Two parallel conductors, one for each pole of a 240 V feeder, run up the middle of a panelboard and feed its branch breakers. Design one part that serves on either side. With two in each of 5,000 boards, we need 10,000 a year.

It carries 125 A continuously, in a room at 40 °C. The pair's centre lines are 70 mm apart. At a fault's 17 kA peak they repel with 830 N/m.

Measured along the conductor from the middle of the branches:
- The feed arrives at +87.5 mm, on a flat link 20 mm wide, with an M8 bolt. The link ends 10 mm below that bolt.
- Six connectors sit at ±12.5, ±37.5 and ±62.5 mm, each with an M5 screw from the front. They go to the two conductors in turn, three to each.
- Insulating pads support it at ±50 mm, with 3.5 mm screws.

Insulating ribs end 10.5 mm from its centre line, on the inner side.

Flat copper of 20 x 5 mm carries 125 A at 1.25 A/mm², and at 125/75 = 1.7 A/mm² beside an M5 hole. It fits beside the ribs with 0.5 mm to spare. The bar is cropped to 176 mm and pierced, then drilled and tapped in a jig.

Each side uses only three of the six rows. All six are tapped M5 all the same, so one part serves both poles. The 5 mm thickness gives six turns of thread, so they need no nuts.

The 8.4 mm hole for the feed lies 10 mm from the end, which gives a lap of 20 x 20 mm with the link. Two 4 mm holes take the fixing screws, 100 mm apart. Between them a fault bends the bar with at most 0.83 x 100² / 8 = 1,040 N mm. It acts across the 20 mm width, so the stress is only about 3 MPa.

The part in CadQuery (millimetres):

```python
"""Bus bar. Tapped M5 at every row, so that one bar serves either phase."""

import cadquery as cq

CLEARANCE_HOLE = {2.5: 2.9, 3: 3.4, 4: 4.5, 5: 5.5, 6: 6.6, 8: 8.4}
TAPPING_HOLE = {2.9: 3.2, 3.5: 4, 3.9: 4.2}
BRANCH_Z = 230.5
POLE_PITCH, ROWS = 25, 6  # bolt-on branch breakers, 25 a pole
BAR_SEAT_ROWS = (1, 5)
BAR_W = 20
BAR_T = 5
BAR_FROM = 152
BAR_TO = 328
BAR_BOLT_Z = 318

ROWS_Y = [((ROWS - 1) / 2 - k) * POLE_PITCH for k in range(ROWS)]
BARRIERS_Y = [(ROWS / 2 - k) * POLE_PITCH for k in range(ROWS + 1)]

bar = (
    cq.Workplane("XY", origin=(0, BAR_FROM - BRANCH_Z, 0))
    .box(BAR_W, BAR_TO - BAR_FROM, BAR_T, centered=(True, False, False))
    .faces(">Z")
    .workplane(origin=(0, 0, 0))
    .pushPoints([(0, y) for y in ROWS_Y])
    .hole(5)
    .pushPoints([(0, BARRIERS_Y[k]) for k in BAR_SEAT_ROWS])
    .hole(TAPPING_HOLE[3.5])
    .pushPoints([(0, BAR_BOLT_Z - BRANCH_Z)])
    .hole(CLEARANCE_HOLE[8])
)

result = bar
```
